A bicycle bell is rung by a thumb piece that rides on top of an upright coil spring and has no other support. Design that piece.

Datum: the spring's axis, with z = 0 at the top of the boss below it. The close-wound spring is 6 mm outside, with a 4.0 ±0.05 mm bore and 1 mm wire. It ends at z = 9.8, and you may grip its top 4.5 turns; those below must bend freely.

On the inner side the dome's wall stands 7.6 mm from the axis at z = 10.2, where it should be struck. Keep 1 to 2 mm off it at rest. The thumb presses down on the outer side with up to 10 N, then slips off. The piece tips outward about a point 2.5 mm outside the axis, at z = 2, and should land on the boss (7.6 mm across its top) at about 22 degrees.

It will be used with wet hands and gloves, in rain and sun. We need 200,000 a year.

Only the coil's grip keeps this piece on, so the peg comes first. It is 4.2 mm at its root and about 4.15 mm halfway along the grip, held to ±0.04 mm, which leaves at least 0.06 mm of overlap there. Its end is rounded, and the skirt's bore widens to 7.4 mm so the free turns can bend.

I mould it in black acetal, of a UV-stabilised grade, as plain acetal chalks and cracks in the sun. The pad is 11 mm wide and reaches 11.6 mm outward from the axis, to give the thumb leverage. Seven ribs across it, about 1 mm deep, give grip when wet.

A round nub, R1.1, reaches 6.4 mm inward and leaves 1.2 mm to the dome. The skirt's foot slopes by 4.5 degrees and is lowest on the outer side, 0.5 mm above the boss, where it lands at 22 degrees.

The thick wedge under the pad is cored from below. The mould parts through the nub, which therefore needs no slide.

CAD program (CadQuery, mm):

```python
"""Striker.

z = 0 is at the lowest point of the skirt's foot, 0.5 mm above the brief's datum; +X points outward, away from the dome.
SPRING_Z and STRIKER_Z are heights above the underside of the arm that carries the boss, 6.2 mm below the boss's top.
"""

from math import radians, sqrt, tan
import cadquery as cq

DRAFT = 1.5
FIT_DRAFT = 0.6
SPRING_L = 14
SPRING_Z = 2
PEG_D = 4.2
GROOVE_D = 6.3
PAD_GRIP = 4.5
STRIKER_Z = 6.7
SKIRT_D, SKIRT_H, FOOT_D, FOOT_H = 9.6, 4.1, 8.3, 1.4
FOOT_SLOPE = 4.5  # the foot is lowest on the outer side, where it lands on the boss
PAD_FRONT, PAD_TIP, PAD_W, PAD_H = -5.4, 11.6, 11, 12.9
WEDGE_X, WEDGE_ANGLE, WEDGE_R = 3.4, 29, 10
FRONT_R, TIP_R, SIDE_R, UNDER_R = 2.5, 1.2, 3.2, 1
RIBS, RIB_X, RIB_Z, RIB_PITCH, RIB_H, RIB_R, VALLEY_R = 7, -3.9, 13.5, 2.5, 2.1, 0.7, 0.4  # heights before rounding
NUB_Z, NUB_R, NUB_H = 9.7, 1.1, 1
SKIRT_BORE, CORE_X, CORE_L, CORE_W, CORE_Z = 7.4, 7.5, 4.6, 7, 9.4


def slope(length, angle):
    return length * tan(radians(angle))


def side_prism(points):
    """A profile in X and Z, extruded across the whole pad."""
    return cq.Workplane("XZ", origin=(0, PAD_W, 0)).polyline(points).close().extrude(2 * PAD_W)


def spring_seat(grip, mouth, mouth_d):
    """Room for one end of the spring, from its floor up: a drafted ring groove round a peg with a rounded end."""
    peg_r = PEG_D / 2 - slope(grip, FIT_DRAFT)
    root, tip = (peg_r, grip), (0, grip + peg_r)
    middle = (peg_r * sqrt(0.5), grip + peg_r * sqrt(0.5))
    return (
        cq.Workplane("XZ")
        .moveTo(*tip)
        .lineTo(0, mouth + 1)
        .lineTo(mouth_d / 2, mouth + 1)
        .lineTo(mouth_d / 2, mouth)
        .lineTo(GROOVE_D / 2, 0)
        .lineTo(PEG_D / 2, 0)
        .lineTo(*root)
        .threePointArc(middle, tip)
        .close()
        .revolve(360, (0, 0, 0), (0, 1, 0))
    )


# Pad: a wedge, widest at the nub's level
plan = (
    cq.Sketch()
    .rect(PAD_TIP - PAD_FRONT, PAD_W)
    .vertices("<X")
    .fillet(FRONT_R)
    .reset()
    .vertices(">X")
    .fillet(TIP_R)
    .reset()
)
striker = (
    cq.Workplane("XY", origin=((PAD_FRONT + PAD_TIP) / 2, 0, NUB_Z))
    .placeSketch(plan)
    .extrude(NUB_Z, taper=DRAFT)
    .mirror("XY", (0, 0, NUB_Z), union=True)
)
knee, reach = (WEDGE_X, SKIRT_H), PAD_TIP + 1
side = (
    side_prism([(-reach, 0), (reach, 0), (reach, SKIRT_H + slope(reach - WEDGE_X, WEDGE_ANGLE)), knee, (-reach, SKIRT_H)])
    .edges(cq.selectors.NearestToPointSelector((WEDGE_X, 0, SKIRT_H)))
    .fillet(WEDGE_R)
)
striker = (
    striker.cut(side)
    .faces()
    .filter(lambda face: face.normalAt().z < -0.8)
    .edges("(not |Y) or <X or >X")
    .fillet(UNDER_R)
)

# Ribs, rounded off at both sides
wave = [(RIB_X + k * RIB_PITCH / 2, RIB_Z - RIB_H * (k % 2)) for k in range(2 * RIBS)]
start = (PAD_FRONT - 1, NUB_Z)
profile = (
    cq.Sketch()
    .polygon([start, (PAD_FRONT - 1, 0), (wave[-1][0], 0), *wave[::-1], start])
    .vertices(">>Y[-2]")
    .fillet(VALLEY_R)
    .reset()
    .vertices(">Y")
    .fillet(RIB_R)
    .reset()
)
ribs = cq.Workplane("XZ", origin=(0, PAD_W, 0)).placeSketch(profile).extrude(2 * PAD_W)
rounded = cq.Workplane("XY").box(4 * PAD_TIP, PAD_W + 0.2, 2 * PAD_H + 0.1).edges("|X").fillet(SIDE_R)
nub = cq.Workplane("XY").sphere(NUB_R).translate((PAD_FRONT - NUB_H + NUB_R, 0, NUB_Z))
striker = striker.intersect(ribs).intersect(rounded).union(nub)

# Skirt, with its bevelled and sloping foot
knee = (SKIRT_D / 2 - slope(NUB_Z - SKIRT_H, DRAFT), FOOT_H)
skirt = (
    cq.Workplane("XZ")
    .polyline([(0, 0), (FOOT_D / 2, 0), knee, (SKIRT_D / 2, SKIRT_H + 2), (0, SKIRT_H + 2)])
    .close()
    .revolve(360, (0, 0, 0), (0, 1, 0))
)
low = slope(FOOT_D / 2 - SKIRT_D, FOOT_SLOPE)
under_foot = side_prism([(-SKIRT_D, low), (SKIRT_D, low), (-SKIRT_D, slope(FOOT_D / 2 + SKIRT_D, FOOT_SLOPE))])
floor = SPRING_Z + SPRING_L - STRIKER_Z
seat = spring_seat(PAD_GRIP, floor, SKIRT_BORE).rotate((0, 0, 0), (1, 0, 0), 180).translate((0, 0, floor))
striker = striker.union(skirt).cut(under_foot).cut(seat)

# The wedge is cored from below
core = (
    cq.Workplane("XY", origin=(CORE_X, 0, 0))
    .placeSketch(cq.Sketch().rect(CORE_L, CORE_W).vertices().fillet(TIP_R).reset())
    .extrude(CORE_Z, taper=DRAFT)
)
result = striker.cut(core)
```
